A tow tractor's hitch pin needs a head that joins it to its pull loop. The pin is 25.4 mm thick and ends in a knurled spigot, 20.04 mm across and 28 long. The head sits on the shoulder below that spigot. The loop is 9.5 mm steel rod. It is bent to a flat, upright oval, whose lower side lies across the head's top and is to be welded there; the rod's two ends meet in the middle of that side. A chain ring of 4 mm wire hangs on the loop in a vertical plane 25 mm from the pin's axis, so the head must stay within a 23 mm radius. Drivers pull the pin out by the loop, often with a jerk: take 500 N along the axis. Gloved hands, dirt and knocks are normal. One per tractor, 200 a year.

The head has to weld well to the rod and grip the pin, so it is a turned S235 collar. The pin's harder steel then never sees the weld.

- **Outside:** 45 mm across. That leaves 0.5 mm to the ring's wire, and as much rim as possible under the loop.
- **Height:** 30 mm. The 28 mm spigot ends 2 mm below the top, so it can't push against the rod.
- **Bore:** 20 mm, right through. The 20.04 mm knurl presses in with 0.04 mm of interference.

The rod's ends meet over the open bore, and each bears on about 10 mm of flat rim, where the welds go. Welding could pull the bore out of round, so it is turned with stock left in it and bored to size afterwards. The edges are chamfered: 3 mm outside below, 2 mm above, and 1 mm at the bore's mouth to start the press fit.

The part in CadQuery (millimetres):

```python
"""Pin head."""

import cadquery as cq

PIN_HEAD = (45, 30)
PIN_HEAD_BORE = 20

inner, outer = cq.selectors.RadiusNthSelector(0), cq.selectors.RadiusNthSelector(-1)

head = (
    cq.Workplane("XY")
    .circle(PIN_HEAD[0] / 2)
    .circle(PIN_HEAD_BORE / 2)
    .extrude(PIN_HEAD[1])
    .faces("<Z").edges(inner).chamfer(1)
    .faces("<Z").edges(outer).chamfer(3)
    .faces(">Z").edges(outer).chamfer(2)
    .faces(">Z").edges(inner).chamfer(0.5)
)

result = head
```
